Please design the plate that closes the top of a camera drone's hull and holds down four arm roots. Origin at the hull's centre; the arms lie along +X, +Y, -X and -Y, 48 mm wide, from 78 mm outwards.
- Each arm: an M3 screw at 84 mm. At 130 mm a lock is screwed straight onto the arm; its two ribs, 23.2 mm over their outer faces, span 124 to 136 mm and reach 2 mm below your top face to the arm.
- Posts: M3, at 95 and 132 mm along each arm, 27 mm to either side.
- Battery deck: four M3, ±30 mm along the 45° diagonal and ±39 mm across it. The deck ends at ±47 mm along the diagonal.
- Mast foot: 28 mm across at (74, 74), four M3 on a 20 mm circle, on the X and Y directions.

A compass cable drops through between deck and mast to the avionics. A radio receiver lies below. A hard landing pushes each arm's inner end up with 440 N. Dry outdoor use, 600 a year.

The lock's ribs set the thickness: 2 mm. I take glass-epoxy, drilled and routed by a board maker. It doesn't conduct or shield the receiver, and a routed outline needs no tool of its own.

The plan is a 200 mm disc with a tab for each arm, out to 137 mm, so that the outer posts have material round them. One corner is squared out to 100 x 100 mm, because the mast foot reaches 88 mm both ways and would overhang the disc.

Each tab has a 24 mm notch from 122 mm outwards. The lock has to reach the arm through it, so the notch's inner corners have radii of 2 mm, which leaves its ribs 0.4 mm there. The 4 mm of the outline's other corners would bite about 0.1 mm into the corners of the ribs, and the lock might not seat. On each side 8 mm of the arm's flat top, short of its rounded edge, still bears on the plate. The landing load enters across nearly the arm's full width, close to the lines of posts, so the plate bends over a short span.

A 120 x 64 mm hatch runs along the diagonal under the deck, lets the cable in at its end and saves about 27 g. It stays 5 mm clear of the deck's holes. Four slots near the arm roots and one near the mast complete it.

The part in build123d (millimetres):

```python
"""Upper plate. X and Y run from the hull's centre; z = 0 is the plate's underside."""

import functools
from math import cos, radians, sin
from build123d import *

AFT = 45
QUARTERS = (0, 90, 180, 270)
M3_CLEAR = 3.4
PLATE_T = 2
PLATE_R = 100
TAB_END, TAB_ROOT, TAB_ROOT_HALF, TAB_END_HALF = 137, 90, 36, 31
PLATE_CORNER_R, TAIL_CORNER_R, WING_CUT = 4, 14, 34
NOTCH_X, NOTCH_HALF, NOTCH_CORNER_R = 122, 12, 2  # its inner corners clear the ribs of the arm's lock
STANDOFF_XS = (95, 132)
STANDOFF_Y = 27
TIE_SLOT_R, TIE_SLOT = 72, (36, 4)
HATCH, HATCH_R = (120, 64), 24
TAIL_SLOT_AT, TAIL_SLOT, TAIL_SLOT_ANGLE = (49, 83), (30, 9), 120
ROOT_BOLT_XS = (84, 130)
DECK_BOLTS = (60, 78)
MAST_AT = (74, 74)
MAST_PCD = 20


def polar(r, angle):
    return (r * cos(radians(angle)), r * sin(radians(angle)))


def turn(point, angle):
    """A point of the plan, turned about the centre."""
    c, s = polar(1, angle)
    return (point[0] * c - point[1] * s, point[0] * s + point[1] * c)


def corners(length, width):
    return [(i * length / 2, j * width / 2) for i, j in ((1, 1), (-1, 1), (-1, -1), (1, -1))]


STANDOFFS = [turn((x, side * STANDOFF_Y), a) for a in QUARTERS for x in STANDOFF_XS for side in (1, -1)]
INNER_BOLTS, OUTER_BOLTS = ([polar(x, a) for a in QUARTERS] for x in ROOT_BOLT_XS)
DECK_HOLES = [turn(p, AFT) for p in corners(*DECK_BOLTS)]
MAST_HOLES = [(MAST_AT[0] + x, MAST_AT[1] + y) for x, y in (polar(MAST_PCD / 2, a) for a in QUARTERS)]


def plate_outline(wings):
    """A disc with a notched tab for each arm and a square tail; with wings, for the hull's lower plate, it has a wing at each side and no notches."""
    with BuildSketch() as plan:
        Circle(PLATE_R)
        with PolarLocations(0, 4):
            Polygon((TAB_ROOT, -TAB_ROOT_HALF), (TAB_END, -TAB_END_HALF), (TAB_END, TAB_END_HALF), (TAB_ROOT, TAB_ROOT_HALF), align=None)
        with Locations((PLATE_R / 2, PLATE_R / 2)):
            RectangleRounded(PLATE_R, PLATE_R, TAIL_CORNER_R)
        if wings:
            with PolarLocations(0, 2, start_angle=90):
                Polygon((0, 0), (PLATE_R, 0), (PLATE_R, PLATE_R - WING_CUT), (PLATE_R - WING_CUT, PLATE_R), (0, PLATE_R), align=None)
        else:
            with PolarLocations(NOTCH_X, 4):
                Rectangle(TAB_END, 2 * NOTCH_HALF, align=(Align.MIN, Align.CENTER), mode=Mode.SUBTRACT)
        in_notch = lambda v: abs(max(abs(v.X), abs(v.Y)) - NOTCH_X) < 0.1  # a notch's inner corner
        fillet([v for v in plan.vertices() if min(v.X, v.Y) < PLATE_R - TAIL_CORNER_R - 1 and not in_notch(v)], PLATE_CORNER_R)
        if not wings:
            fillet([v for v in plan.vertices() if in_notch(v)], NOTCH_CORNER_R)
    return plan.sketch


@functools.cache
def make_upper_plate():
    with BuildPart() as plate:
        extrude(plate_outline(wings=False), PLATE_T)
        with BuildSketch():
            RectangleRounded(*HATCH, HATCH_R, rotation=AFT)
            with PolarLocations(TIE_SLOT_R, 4):
                SlotOverall(*TIE_SLOT, rotation=90)
            with Locations(TAIL_SLOT_AT):
                SlotOverall(*TAIL_SLOT, rotation=TAIL_SLOT_ANGLE)
        extrude(amount=PLATE_T, mode=Mode.SUBTRACT)
        with Locations(STANDOFFS + INNER_BOLTS + DECK_HOLES + MAST_HOLES):
            Hole(M3_CLEAR / 2)
    return plate.part


result = make_upper_plate()
```
